The top of a turret's scanning head must open for service with one small screwdriver, and close in one position only. Please design the lid.

The head is a drum, 53 mm outside and 48 mm inside. Datum: its rim and its axis, with the back at +y. On the inner wall at −x stands a rib 3 mm wide and 2 mm proud, from 0.5 to 4.5 mm below the rim. At the back the wall has a 2.4 mm hole, 3 mm below the rim, for a radial tapping screw, 2 mm thick and 8 mm long under its head. A pry slit, 8 mm wide and 0.8 mm deep, is cut through the wall at the rim, 43° round from the front towards −x.

Wiring fills the drum from 8 mm below the rim downwards. People push the head down from above with up to 50 N, and the lid takes that directly. It turns with the head, so it should be light. We build 20 heads a year.

A flat disc with a short spigot does the job. It covers the drum's rim at 53 mm across, so the 50 N goes straight into the wall and never into the screw. It is 3 mm thick.

The spigot is a ring, 47.6 mm across, 2 mm thick and 4 mm deep. It has 0.2 mm of play a side and a chamfer to find the bore. A notch in it drops over the drum's rib, with a wider mouth to catch it, so the lid seats only one way and the screw always meets its pilot.

That pilot is in a lug at the back, 6 mm wide and 6.5 mm long. The 8 mm screw has 2.5 mm of wall to cross and gets about 5 mm of grip. The lug ends 5.6 mm down, above the wiring.

The disc is flush with the drum and gives fingers no hold. With the screw out, the screwdriver's tip goes into the slit in the rim and pries the lid up.

Printed in PLA on its top face, the lid needs no support, and light infill keeps its weight down.

The part in FreeCAD (millimetres):

```python
"""Head lid. Its origin is the middle of its underside."""

import FreeCAD as App
import Part
from FreeCAD import Vector

PLAY = 0.2  # a side, where printed pieces are pushed together
LEAD_IN = 0.5
PILOT = 1.6
HEAD_D = 53
LID_T = 3
HEAD_WALL = 2.5
LID_SPIGOT, LID_LUG, LID_SCREW_DOWN = (2, 4), (6, 6.5, 5.6), 3
LID_KEY, LID_KEY_TURN = (2, 3), 180  # the rib that clocks the lid

Z = Vector(0, 0, 1)

r = HEAD_D / 2 - HEAD_WALL - PLAY
section = [
    (0, 0),
    (r - LID_SPIGOT[0], 0),
    (r - LID_SPIGOT[0], -LID_SPIGOT[1]),
    (r - LID_IN if False else r - LEAD_IN, -LID_SPIGOT[1]),
    (r, LEAD_IN - LID_SPIGOT[1]),
    (r, 0),
    (HEAD_D / 2, 0),
    (HEAD_D / 2, LID_T - LEAD_IN),
    (HEAD_D / 2 - LEAD_IN, LID_T),
    (0, LID_T),
    (0, 0),
]
profile = Part.Face(Part.makePolygon([Vector(x, 0, z) for x, z in section]))
# the seam of the round faces lies in the notch
lid = profile.rotated(Vector(), Z, LID_KEY_TURN).revolve(Vector(), Z, 360)

# the notch for the shell's rib
half, mouth = LID_KEY[1] / 2 + PLAY, LID_KEY[1] / 2 + PLAY + 2 * LEAD_IN
notch = Part.Face(Part.makePolygon([
    Vector(0, -mouth, -LID_SPIGOT[1]),
    Vector(0, mouth, -LID_SPIGOT[1]),
    Vector(0, half, 2 * LEAD_IN - LID_SPIGOT[1]),
    Vector(0, half, 0),
    Vector(0, -half, 0),
    Vector(0, -half, 2 * LEAD_IN - LID_SPIGOT[1]),
    Vector(0, -mouth, -LID_SPIGOT[1]),
])).extrude(Vector(r + 1, 0, 0))
lid = lid.cut(notch.rotated(Vector(), Z, LID_KEY_TURN))

# the lug for its screw
lug = Part.makeBox(LID_LUG[0], LID_LUG[1] + 1, LID_LUG[2],
                   Vector(-LID_LUG[0] / 2, r - LID_LUG[1], -LID_LUG[2]))
bore = Part.makeCylinder(r, LID_LUG[2], Vector(0, 0, -LID_LUG[2]))
lug = lug.common(bore.rotated(Vector(), Z, LID_KEY_TURN))
lid = lid.fuse(lug).removeSplitter()
lid = lid.cut(Part.makeCylinder(PILOT / 2, 2 * LID_LUG[1] + 1,
                                Vector(0, r + LID_LUG[1] + 0.5, -LID_SCREW_DOWN),
                                Vector(0, -1, 0)))

result = lid.removeSplitter()
Part.show(result)
```
